The weapon motor of a combat robot turns at 4,030 rpm and drives a disc at 3,500 rpm through two SPZ V-belts, onto a pulley of 122 mm pitch diameter. The motor's pulley sits on a 20 mm shaft with a 6 × 6 × 25 mm key, between a shoulder and a circlip 28 mm above it, and the belts run 8 and 20 mm above the shoulder. Screw heads on the motor plate end 1.6 mm below the shoulder's level. Peak torque is 40 N·m, and the belts slip by 70 N·m; one pulley is needed a year.

For 3,500 rpm at the disc the pitch diameter must be 122 × 3,500 / 4,030 = 106 mm, so the rim is 110 mm. The pulley fills the 28 mm between shoulder and circlip, and its flat underside passes over the screw heads.

I choose 7075. The key's flank carries 70 N·m / 10 mm = 7 kN at slip, on about 19 × 2.5 mm, which is close to 150 MPa and safe in this alloy.

Both grooves are 9.7 mm wide, 11 mm deep and 38° between flanks. Under them the body is thicker than it needs to be, so six 20 mm holes on a 57 mm circle take out about 150 g. They leave 5.5 mm below the grooves and are turned 30° so that the keyway falls between two of them. The pulley is turned, drilled and then broached.

CAD program (CadQuery, mm):

```python
"""Motor pulley."""

import math
import cadquery as cq

EDGE = 0.6  # chamfer of turned edges and lead-ins

BELT_Z = (118, 130)
SPZ_W = 9.7
SPZ_GROOVE = 11
GROOVE_ANGLE = 38
MOTOR_PULLEY_D = 110
MOTOR_PULLEY_Z, MOTOR_PULLEY_H = 110, 28
PULLEY_HOLE_PCD, PULLEY_HOLE_D = 57, 20
WEAPON_MOTOR = dict(shaft=20)
KEY_6 = dict(b=6, hub=2.8)  # DIN 6885 A


def groove_half_width(width, depth, angle=GROOVE_ANGLE):
    return width / 2 - depth * math.tan(math.radians(angle / 2))


def vee(d, width, depth, middle, angle=GROOVE_ANGLE):
    """Ring that cuts a V-groove under a rim of diameter d."""
    low = groove_half_width(width, depth, angle)
    return (
        cq.Workplane("XZ")
        .polyline([
            (d / 2, middle - width / 2),
            (d / 2, middle + width / 2),
            (d / 2 - depth, middle + low),
            (d / 2 - depth, middle - low),
        ])
        .close()
        .revolve(360, (0, 0, 0), (0, 1, 0))
    )


def keyway(bore, key, length):
    """A hub's keyway, toward +x."""
    return cq.Workplane("XY").box(bore / 2 + key["hub"], key["b"], length, centered=(False, True, False))


pulley = (
    cq.Workplane("XY")
    .circle(MOTOR_PULLEY_D / 2)
    .circle(WEAPON_MOTOR["shaft"] / 2)
    .extrude(MOTOR_PULLEY_H)
    .edges("%CIRCLE")
    .chamfer(EDGE)
)

for z in BELT_Z:
    pulley = pulley.cut(vee(MOTOR_PULLEY_D, SPZ_W, SPZ_GROOVE, z - MOTOR_PULLEY_Z))

holes = (
    cq.Workplane("XY")
    .polarArray(PULLEY_HOLE_PCD / 2, 30, 360, 6)
    .circle(PULLEY_HOLE_D / 2)
    .extrude(MOTOR_PULLEY_H)
)
pulley = pulley.cut(holes).cut(keyway(WEAPON_MOTOR["shaft"], KEY_6, MOTOR_PULLEY_H))

result = pulley
```
